A cleaning robot's mop carries a flat water tank, which this part closes for good. Positions are from the robot's centre, heights from the tank's rim, in mm.

- The tank is ABS with 1.6 walls. Its outline is straight at 91 behind the centre and at ±91 to the sides, and rounded to radius 164.4 at the rear; corner radius 6. Its floor is 14 below the rim.
- The dust bin's floor passes 2 above the rim when the mop is fitted.
- The owner fills the tank under a tap and closes it with a rubber stopper, 12.4 across and 4.5 long, the last 1 of it tapered. The stopper's flange is 1.6 thick, with a fingernail tab that reaches 11 from its axis.
- Water seeps out slowly below, so air must get in.
- The joint must stay watertight for the product's life.
- 100,000 a year.

Two millimetres under the bin is all the height there is. A 1.6 mm plate leaves 0.4 mm, so the stopper can't sit on top. I sink it into a round cup, 26 mm across and 2.4 mm deep. Its flange then lies 0.8 mm below the lid's surface, and a fingernail still reaches the tab's edge.

Below the cup, a neck with a 12 mm bore grips the stopper, which is 0.4 mm larger, over 3.7 of its 4.5 mm length. Cup and neck take only a little of the tank's volume, but a whole neck would keep air in. Its end hangs 5.3 mm below the rim. Once water covered it, with the tank about six tenths full, the rest of the air would have only the 1.2 mm vent. Tap water that runs over the lid can close that hole: its film holds some 240 Pa, and the water standing in neck and cup presses with 70 Pa at most. So the neck has two notches, at least 4 mm wide and 2.9 mm high, from its lower end up to the cup's underside. Air leaves through them and the bore until the water stands 2.4 mm below the rim, with the tank about eight tenths full. Only the air above that depends on the vent. Over the notches the bore is whole for 1.6 mm, and seals on the stopper all round over 1.5 of it.

The lid is moulded in ABS like the tank, so the two can be welded by ultrasound all round the rim, without glue or a gasket. A flat lid on the flat rim would have no ridge for the ultrasound to melt, and such a joint can't be relied on to be watertight. So the lid's underside has a pointed ridge, 0.4 mm high and 0.8 mm wide, all round above the middle of the tank's wall. Melted and spread over the 1.6 mm wall, it is 0.1 mm thick at most, so at least 0.3 mm stays free under the bin. A lip 1.5 mm deep fits inside the tank's wall with 0.15 mm of play and centres the lid for welding. A 1.2 mm hole beside the cup lets air in as water leaves. The cup's floor meets its wall in a rounded corner.

CAD program (OpenSCAD, mm):

```openscad
// Tank lid. Welded on by ultrasound. Heights are from the ground; the tank's rim is at 18.

$fn = 96;
eps = 0.01;

DRAFT = 0.6;  // degrees, on the walls of the cup and the neck
SLOPE = tan(DRAFT);
SHUT_SLOPE = tan(3);  // on the notches' sides, where steel shuts on steel
COVE = 0.9;  // inside radius where a floor that takes knocks meets its walls
THIN = 1.6;  // plate, cup and neck, and the tank's wall

// it holds 0.15 litre
TANK_X = 91;
TANK_FRONT = -91;
TANK_R = 164.4;
TANK_RIM = 18;

FILLER_AT = [0, -135];
FILLER_D = 12;
FILLER_CUP_D = 26;
FILLER_CUP_H = 2.4;
FILLER_L = 4.5;
TANK_VENT = [30, -135];
SEEP_D = 1.2;

// the weld's ridge, twice as wide as high, and the neck's notches
RIDGE_H = 0.4;
NOTCH_W = 4;

TANK_TOP = TANK_RIM + THIN;
FILLER_SEAT = TANK_TOP - FILLER_CUP_H;


module prism(start, end) {
    translate([0, 0, start]) linear_extrude(end - start) children();
}

// A drafted round, d across at its root, the height start, narrowing down to end.
module taper(d, start, end) {
    translate([0, 0, end])
        cylinder(h = start - end, r1 = d / 2 - SLOPE * (start - end), r2 = d / 2);
}

// The same with its lower edge rounded. It runs on past its root by eps.
module coved_taper(d, start, end, radius = COVE) {
    foot = d / 2 - SLOPE * (start - end);
    centre = [foot + SLOPE * radius - radius / cos(DRAFT), end + radius];
    steps = 24;
    rotate_extrude()
        polygon(concat(
            [[0, end]],
            [for (i = [0:steps])
                let (a = -90 + (90 - DRAFT) * i / steps)
                centre + radius * [cos(a), sin(a)]],
            [[d / 2 + SLOPE * eps, start + eps], [0, start + eps]]
        ));
}

// A drafted hole with a lead-in, for the stopper.
module pilot(d, mouth, end) {
    rotate_extrude()
        polygon([
            [0, mouth + eps],
            [d / 2 + 0.3, mouth + eps],
            [d / 2 + 0.3, mouth],
            [d / 2, mouth - 0.3],
            [d / 2 - SLOPE * (mouth - end + eps), end - eps],
            [0, end - eps]
        ]);
}

module tank_plan(less = 0) {
    offset(r = 6 - less) offset(delta = -6)
        intersection() {
            circle(TANK_R, $fn = 720);
            translate([-TANK_X, -2 * TANK_R])
                square([2 * TANK_X, 2 * TANK_R + TANK_FRONT]);
        }
}

module filler_core() {
    translate(FILLER_AT) {
        coved_taper(FILLER_CUP_D, TANK_TOP, FILLER_SEAT);
        pilot(FILLER_D, FILLER_SEAT, FILLER_SEAT - FILLER_L);
    }
}

// A bar across the bore, up to the cup's underside. It cuts both notches, and widens downward.
module neck_notches() {
    top = FILLER_SEAT - THIN;
    foot = FILLER_SEAT - FILLER_L - 1;
    half = NOTCH_W / 2;
    reach = FILLER_D / 2 + 2 * THIN;
    wide = half + SHUT_SLOPE * (top - foot);
    narrow = half - SHUT_SLOPE * eps;
    translate(FILLER_AT) rotate([90, 0, 0])
        linear_extrude(2 * reach, center = true)
            polygon([[-wide, foot], [wide, foot], [narrow, top + eps], [-narrow, top + eps]]);
}

// The pointed ridge that melts, above the middle of the tank's wall. Its root lies inside the plate.
module weld_ridge() {
    tip = TANK_RIM - RIDGE_H;
    flat = 0.01;  // half the width left at the tip
    rise = RIDGE_H + 0.1 - flat;
    root = tip + rise;
    outer = THIN / 2 - flat;
    inner = THIN / 2 + flat;
    difference() {
        hull() {
            prism(tip, tip + eps) tank_plan(outer);
            prism(root, root + eps) tank_plan(outer - rise);
        }
        hull() {
            prism(tip - 2 * eps, tip - eps) tank_plan(inner - eps);
            prism(root + eps, root + 2 * eps) tank_plan(inner + rise + 2 * eps);
        }
    }
}

module locating_lip() {
    prism(TANK_RIM - 1.5, TANK_RIM + eps)
        difference() {
            tank_plan(THIN + 0.15);
            tank_plan(THIN + 1.3);
        }
}

module neck() {
    difference() {
        translate(FILLER_AT)
            taper(FILLER_D + 2 * THIN, FILLER_SEAT, FILLER_SEAT - FILLER_L);
        neck_notches();
    }
}

module lid() {
    difference() {
        union() {
            prism(TANK_RIM, TANK_TOP) tank_plan();
            locating_lip();
            weld_ridge();
            translate(FILLER_AT)
                coved_taper(FILLER_CUP_D + 2 * THIN, TANK_RIM, FILLER_SEAT - THIN, COVE + THIN / 2);
            neck();
        }
        filler_core();
        translate(TANK_VENT)
            prism(TANK_RIM - eps, TANK_TOP + eps) circle(d = SEEP_D);
    }
}

lid();
```
